- The fixed inner part of a quadcopter's arm, between the body frame and a folding hinge.
- Datum: the aircraft's centre; distances run outward along the arm.
- Frame: two split saddles, 40 mm bore and 10 mm wide, centred at 95 and 143 mm. An M4 screw comes down through the first; its tip must stop the arm from turning.
- Body wall at 160 mm: a rubber collar with a 39 mm bore. The part is pushed in through it from outside.
- Hinge: a 40.1 mm socket from 268 mm to a shoulder at 320 mm. M3 screw tips enter from above and from both sides at 277 and 307 mm.
- Power plugs and leads pass inside; keep the hinge's 32 mm passage open.
- Load: 170 N upward at 700 mm.
- Outdoors.
- 1,200 a year.

Two saddles and a socket all want a round 40 mm outside, and leads run through the middle, so this is a length of tube. I saw it from 40 x 36 mm 6061. Carbon would be lighter, but screw tips would wear their holes in it.

The greatest bending is at the outer saddle: 170 N x (700 - 143) mm = 95 N m. The section modulus is 2,161 mm³, so the stress is 44 MPa.

It runs from 90 to 320 mm: flush with the inner saddle's far face at one end, against the socket's shoulder at the other. A 1 mm chamfer on the inner end lets it enter the tight rubber collar without cutting it. One 4.2 mm hole on top takes the M4 tip and six of 3.2 mm take the M3 tips. They are drilled in a jig, since they set the hinge upright.

CAD program (CadQuery, mm):

```python
"""Stub. x from the pivot."""

import cadquery as cq

KEY_HOLE = {3: 3.2, 4: 4.2}  # for a pin, or a screw's tip that serves as one
PIVOT_R = 335
TUBE_D = 40
STUB_BORE = 36
CLAMP_W = 10
CLAMP_R = (95, 143)
STUB_START, STUB_LEAD_IN = CLAMP_R[0] - CLAMP_W / 2, 1
STUB_END = -15
HINGE_SCREWS_X = (-58, -28)

hinge_screws = [(x, 0) for x in HINGE_SCREWS_X]
hinge_top = cq.Workplane("XY").pushPoints(hinge_screws).circle(KEY_HOLE[3] / 2).extrude(TUBE_D)
hinge_sides = (
    cq.Workplane("XZ").pushPoints(hinge_screws).circle(KEY_HOLE[3] / 2).extrude(TUBE_D, both=True)
)
clamp_key = (
    cq.Workplane("XY")
    .center(CLAMP_R[0] - PIVOT_R, 0)
    .circle(KEY_HOLE[4] / 2)
    .extrude(TUBE_D)
)

result = (
    cq.Workplane("YZ", origin=(STUB_START - PIVOT_R, 0, 0))
    .circle(TUBE_D / 2)
    .extrude(PIVOT_R + STUB_END - STUB_START)
    .faces("<X")
    .edges()
    .chamfer(STUB_LEAD_IN)
    .faces(">X")
    .workplane()
    .hole(STUB_BORE)
    .cut(hinge_top)
    .cut(hinge_sides)
    .cut(clamp_key)
)
```
